This housing covers a robot vacuum's brush roller and floats with it over the floor. Datum is the middle of the roller's axis, 20 mm above the floor. The roller is 168 mm long and 41.6 mm across its blades. Four 6.1 mm posts guide the housing, 34 mm ahead at ±83 mm and 30 mm behind at ±48 mm. It falls 2 mm on to washers 5 mm below the axis, and rises 4 mm to a deck 6 mm above it, under a roof of 24.2 mm radius centred 4 mm above the axis. The roof ends 36 mm to the left of the datum; beyond it the deck is open, 48.4 mm wide, and 52.4 mm wide from 79.5 to 94.5 mm. Over the bearing at the right end, a window 15.9 mm wide leaves room up to 11.5 mm above the axis. Air leaves through a rubber lip at the deck, open 14.4 × 58.4 mm, centred 39.5 mm behind. A gearcase meets the left end at 89 mm, with an 18 mm spigot on the axis and two fixing holes 14 mm up at ±22 mm. A 10 × 4 mm bearing starts 88.5 mm to the right. A guard closes the underside, 12 mm below the axis, and comes off without tools. Peak torque is 0.22 N m; yearly need, 200,000.

One PC-ABS moulding does all of this, which keeps roller, bearing and gearcase in line without adjustment. The tunnel has a radius of 21.5 mm, 0.7 mm outside the blades. Its 2 mm wall ends at 23.5 mm, so it still clears the roof by 0.7 mm when fully raised.

Four ears slide on the posts through 6.4 mm holes. They reach from 3 mm below to 2 mm above the axis, which gives exactly the 2 mm fall and 4 mm rise. The posts are upright and carry nothing up or down, so between its stops the head takes the peak torque on the height of its ears. Without the holes' lead-in that is 4.6 mm, which gives 0.22 / 0.0046 = 48 N, or 12 N for each of the four ears. This bends an ear with only 1.2 MPa, but the friction can keep the head from floating while the peak lasts.

The air duct ends in a spigot of 14.8 × 58.8 mm. That is slightly larger than the lip's opening, so the rubber touches it through the stroke, and the tip is tapered to enter it. The posts taper to 5.9 mm, though, and give the head up to 0.2 mm of play each way, which can open a slit of less than 0.1 mm on one side. That is under 1% of the opening. Peak torque also tips the head until its ears bite on the posts, by up to 0.4 / 4.6 = 0.087, or 5°. At the lip, 6.5 mm above the ears' middle, this moves the spigot by up to 0.6 mm. The rubber overlaps it by only about 0.15 mm, so while the peak lasts the slit can grow to 0.4 mm, or 3% of the opening.

For the guard, two ledges in front act as a hinge. Two tongues behind, 12 mm wide and 1.3 mm thick, snap and release by finger. Their sides lean, so cavity and core can meet there without extra slides.

The part in CadQuery (millimetres):

```python
"""Roller housing. The origin lies on the floor, 10 mm behind the middle of the roller's axis; x is forward, y left, z up."""

import math
import cadquery as cq

SKIRT = 26  # the deck's underside
TOP = 84
SHUT_OFF = 3  # lean of the edges along which a mould's halves shut on each other
WALL = 3  # the deck's thickness
CASE = 2  # the housing's wall
DECK = SKIRT + WALL
PILOT = 2.3
LEAD_IN = 0.4


def both(*points):
    """Each point and its mirror image on the other side."""
    return [(x, side * y) for x, y in points for side in (-1, 1)]


ROLLER_X = 10
ROLLER_D = 40
ROLLER_Z = ROLLER_D / 2
HEAD_FALL, HEAD_RISE = 2, 4
HEAD_POSTS, HEAD_POST_D, HEAD_POST_Z = both((44, 83), (-20, 48)), 6, 15
TUNNEL_R, TUNNEL_Y, TUNNEL_Z = 21.5, 87, 8
GUARD_LUG_Y, GUARD_LATCH_Y, GUARD_HOLD_Z = 40, 72, 10
ROLLER_CASE_Y = TUNNEL_Y + CASE
ROLLER_CASE_EAR, ROLLER_CASE_EAR_Z, ROLLER_BOSS_D = 22, 34, 18
BEARING_Y = -TUNNEL_Y - 1.5
THROAT = (-37.5, -21.5, -30, 30, 3.5)  # where the air goes up into the bin: sides and corner radius

TUNNEL_HALF, POD_TOP, DUCT_ROOF = TUNNEL_R + 2.4, ROLLER_Z + 7, SKIRT - HEAD_RISE - 0.6
ROLLER_CASE_EARS = [(ROLLER_X + side * ROLLER_CASE_EAR, ROLLER_CASE_EAR_Z) for side in (-1, 1)]

# The housing at the roller's axis: tunnel, duct and bearing pod
TUNNEL_PLAN = (ROLLER_X - TUNNEL_HALF, ROLLER_X + TUNNEL_HALF, -TUNNEL_Y - 2.4, TUNNEL_Y + 3)
DUCT_PLAN = (THROAT[0], 0, *THROAT[2:])
POD_PLAN = (ROLLER_X - 7.4, ROLLER_X + 7.4, BEARING_Y - 6.2, -TUNNEL_Y)


def drafted(plan, z0, z1, draft=0.6, grow=0):
    """A block from its sides (and corner radius) at level z0 to level z1, narrowing on the way by the draft."""
    x0, x1, y0, y1 = plan[:4]
    sketch = cq.Sketch().rect(x1 - x0 + 2 * grow, y1 - y0 + 2 * grow)
    if len(plan) > 4:
        sketch = sketch.vertices().fillet(plan[4] + grow)
    return (
        cq.Workplane("XY", origin=((x0 + x1) / 2, (y0 + y1) / 2, z0))
        .placeSketch(sketch)
        .extrude(z1 - z0, taper=draft)
    )


def round_topped(x, z, r, lean, y0, y1, z0):
    """A bar along the roller with a round top about (x, z); its sides lean outward down to level z0."""
    slope = math.sqrt(1 - lean**2)
    foot = (r + (z - z0) * lean) / slope
    return (
        cq.Workplane("XZ", origin=(x, y1, 0))
        .moveTo(-foot, z0)
        .lineTo(-r * slope, z + r * lean)
        .threePointArc((0, z + r), (r * slope, z + r * lean))
        .lineTo(foot, z0)
        .close()
        .extrude(y1 - y0)
    )


def barrel(r, y0, y1, z0):
    """The part above a level of a cylinder along the roller."""
    cylinder = cq.Workplane("XZ", origin=(ROLLER_X, 100, ROLLER_Z)).circle(r).extrude(200)
    return cylinder.intersect(drafted((-30, 50, y0, y1), z0, TOP))


def arch(r, y0, y1):
    """A room round the roller's axis, open below."""
    shape = round_topped(ROLLER_X, ROLLER_Z, r, 0.35 / 30, y0 - 1, y1 + 1, 0)
    return shape.intersect(drafted((-30, 50, y0, y1), TUNNEL_Z - 1, 50))


def ledge(y):
    """A ledge for the guard's hook, and the pad with leaning sides over it."""
    x = ROLLER_X + TUNNEL_R + 1
    lean = (ROLLER_Z - GUARD_HOLD_Z) * math.tan(math.radians(SHUT_OFF))
    over = (
        cq.Workplane("YZ", origin=(x, y, 0))
        .polyline([(-5, GUARD_HOLD_Z), (5, GUARD_HOLD_Z), (5 + lean, ROLLER_Z), (-5 - lean, ROLLER_Z)])
        .close()
        .extrude(5)
    )
    pad = drafted((x, ROLLER_X + TUNNEL_HALF + 0.25, y - 7, y + 7), GUARD_HOLD_Z, ROLLER_Z).intersect(over)
    return drafted((x, ROLLER_X + TUNNEL_HALF + 2.2, y - 5, y + 5), TUNNEL_Z, GUARD_HOLD_Z, 0).union(pad)


def guard_latch(y):
    """A latch with a finger tab; its sides lean below the roller's axis."""
    top, hold = SKIRT - HEAD_RISE, GUARD_HOLD_Z - 0.05
    latch = [(-23, ROLLER_Z), (-23, top - 0.4), (-27.25, top - 0.4), (-27.4, hold), (-28.4, hold), (-28.4, hold - 0.6), (-27.2, 6.5), (-27.15, 4), (-26.15, 4), (-25.95, ROLLER_Z)]
    foot = 6 - ROLLER_Z * math.tan(math.radians(SHUT_OFF))
    sides = (
        cq.Workplane("YZ", origin=(ROLLER_X - 31, y, 0))
        .polyline([(-foot, 0), (foot, 0), (6, ROLLER_Z), (6, top), (-6, top), (-6, ROLLER_Z)])
        .close()
        .extrude(11)
    )
    return cq.Workplane("XZ", origin=(ROLLER_X, y + 7, 0)).polyline(latch).close().extrude(14).intersect(sides)


def make_roller_housing():
    top = SKIRT - HEAD_RISE
    tunnel = arch(TUNNEL_R, -TUNNEL_Y, TUNNEL_Y)
    tunnel = tunnel.edges("not(|Y or <Z)").fillet(CASE / 2)

    housing = drafted(TUNNEL_PLAN, ROLLER_Z, TUNNEL_Z)
    housing = housing.union(drafted(DUCT_PLAN, ROLLER_Z, TUNNEL_Z)).union(drafted(POD_PLAN, ROLLER_Z, TUNNEL_Z))
    # Inner corners where the duct and the pod meet the tunnel
    housing = housing.edges(
        cq.selectors.BoxSelector((-15, -31, 9), (-13, 31, 19))
        + cq.selectors.BoxSelector((2, -90, 9), (18, -89, 19))
    ).fillet(CASE / 2)
    housing = housing.union(barrel(TUNNEL_R + CASE, -TUNNEL_Y - 2.2, 95, ROLLER_Z))
    housing = housing.union(drafted(POD_PLAN, ROLLER_Z, POD_TOP))

    # The duct's spigot slides in the lip under the deck
    duct = drafted(DUCT_PLAN, ROLLER_Z, DUCT_ROOF, 0).union(drafted(THROAT, DUCT_ROOF, DECK - 0.5, grow=-0.6))
    duct = duct.edges(
        cq.selectors.BoxSelector(
            (THROAT[0] + 0.3, THROAT[2] + 0.3, DUCT_ROOF - 0.1),
            (THROAT[1] - 0.3, THROAT[3] - 0.3, DUCT_ROOF + 0.1),
            boundingbox=True,
        )
    ).fillet(CASE / 4)
    housing = housing.union(duct).union(drafted(THROAT, DECK - 0.5, DECK, 35, grow=-0.7))

    # Ears that slide on the posts, and columns for the gearcase's screws
    ear_z = HEAD_POST_Z + HEAD_FALL
    for x, y in HEAD_POSTS:
        root = ROLLER_X + math.copysign(TUNNEL_R, x)
        housing = housing.union(
            cq.Workplane("XY", origin=((x + root) / 2, y, ear_z)).slot2D(abs(x - root) + 10.6, 10.6).extrude(top - ear_z)
        )
    for x, z in ROLLER_CASE_EARS:
        column = round_topped(x, z, 3, 0.2 / (z - ROLLER_Z + 1), 75, 95, ROLLER_Z - 1)
        housing = housing.union(column.intersect(drafted((-30, 50, ROLLER_CASE_Y - 8.7, 92), ROLLER_Z, TOP)))

    # The guard hooks over two ledges in front, and two latches with finger tabs hold it behind
    for side in (-1, 1):
        housing = housing.union(ledge(side * GUARD_LUG_Y)).union(guard_latch(side * GUARD_LATCH_Y))

    housing = housing.cut(drafted((-30, 50, ROLLER_CASE_Y, 100), 0, 60, 0))
    housing = housing.cut(tunnel)
    housing = housing.cut(arch(3.2, BEARING_Y - 1, -TUNNEL_Y + 1))
    housing = housing.cut(arch(5, BEARING_Y - 4.2, BEARING_Y + 0.2))
    room = drafted(DUCT_PLAN, TUNNEL_Z, DUCT_ROOF - CASE, grow=-2).faces(">Z").edges().fillet(CASE / 2)
    housing = housing.cut(room)
    housing = housing.cut(drafted(THROAT, DUCT_ROOF - 1.6 * CASE, DECK, grow=-2.2))

    # Post holes with a lead-in at their mouths
    post_hole = HEAD_POST_D + 0.4
    housing = (
        housing.copyWorkplane(cq.Workplane("XY", origin=(0, 0, top)))
        .pushPoints(HEAD_POSTS)
        .cskHole(post_hole, post_hole + 2 * LEAD_IN, 90, depth=top - HEAD_POST_Z)
    )

    end = cq.Workplane("XZ", origin=(0, ROLLER_CASE_Y, 0))
    housing = housing.cut(end.center(ROLLER_X, ROLLER_Z).circle((ROLLER_BOSS_D + 0.2) / 2).extrude(CASE + 1))
    # Holes for tapping screws
    for x, z in ROLLER_CASE_EARS:
        pilot = cq.Workplane("XZ", origin=(x, ROLLER_CASE_Y, z)).circle((PILOT + 0.05) / 2).extrude(8.7, taper=0.55)
        housing = housing.cut(pilot)
    return housing


result = make_roller_housing()
```
